A satellite turns itself by speeding up a wheel inside a closed housing. This rotor must store at least 50 N m s at 4,500 rpm and survive 20 g at launch. Heights are from the housing's underside. The rotor sits on a hub with a 54.02 mm pilot above a flange face at 70 mm, which has six M5 threads on a 38 mm radius. Two bearings are centred at 32 and 70 mm. The housing leaves 145 mm radius, from 8 to 96 mm high. A fixed motor cup of 49.5 mm radius stands in the middle, with windings up to 43.5 mm. The spinning rotor must be balanced in two planes. Four are needed a year.

Fifty N m s at 471 rad/s asks for 0.106 kg m². Mass counts most far out, so I put it in a rim of 135 mm radius, 24 mm thick and 50 mm high. That leaves 10 mm to the housing.

In stainless steel 303 the rim weighs 7.4 kg and gives 0.113 kg m². The web adds 0.011, and together they store about 58 N m s. The same section in aluminium would store a third of that.

The rim runs from 26 to 76 mm, so its middle lies at 51 mm, halfway between the bearings. A 6 mm web at the top clears the motor. The 54 mm bore is pressed on the pilot, and six screws secure it. Rim stress at full speed is about 8,000 x 63.6² = 32 MPa.

Turning gives a nearly balanced start. Two rings of eight M6 holes, near the rim's ends, take trim screws for the rest.

CAD program (CadQuery, mm):

```python
"""Flywheel. Pressed on its hub. The rotor is then spun on its own bearings, and balanced to 1 g cm (2.2 N at full speed) by two screws, ground to weight, in each ring of holes."""

import cadquery as cq

THREAD = {3: (0.5, 3.4, 5.5, 2.5), 4: (0.7, 4.5, 7, 3), 5: (0.8, 5.5, 8.5, 4), 6: (1, 6.6, 10, 5), 8: (1.25, 9, 13, 6), 10: (1.5, 11, 16, 8), 12: (1.75, 13.5, 18, 10), 16: (2, 17.5, 24, 14), 20: (2.5, 22, 30, 17)}
FLY_R = 135
FLY_RIM = 24
FLY_Z = 26
FLY_H = 50
TRIM_ANGLES = range(0, 360, 45)
TRIM_Z = (FLY_Z + 9, FLY_Z + FLY_H - 9)


def clear(thread):
    return THREAD[thread][1]


def turned(*points):
    """A round piece about z, from its half section (radius, z)."""
    return cq.Workplane("XZ").polyline(points).close().revolve(360, (0, 0, 0), (0, 1, 0))


def tapped(thread, depth, places):
    """Blind tapped holes, with the core drilled three pitches deeper."""
    pitch = THREAD[thread][0]
    core = round(thread - pitch + 0.01, 1)
    holes = places.circle(thread / 2).extrude(-depth)
    return holes.union(places.circle(core / 2).extrude(-(depth + 3 * pitch)))


HUB_PILOT_R = 27

top, bore_r = FLY_Z + FLY_H, HUB_PILOT_R
wheel = turned((FLY_R - FLY_RIM, FLY_Z), (FLY_R - 1, FLY_Z), (FLY_R, FLY_Z + 1), (FLY_R, top - 1), (FLY_R - 1, top), (bore_r, top), (bore_r, top - 5.5), (bore_r + 0.5, top - 6), (FLY_R - FLY_RIM, top - 6))
wheel = wheel.faces(">Z").workplane(origin=(0, 0, top)).polarArray(38, 0, 360, 6).hole(clear(5))

trim = tapped(6, 11, cq.Workplane("YZ", origin=(FLY_R, 0, 0)).pushPoints([(0, z) for z in TRIM_Z]))
for a in TRIM_ANGLES:
    wheel = wheel.cut(trim.rotate((0, 0, 0), (0, 0, 1), a))

result = wheel
```
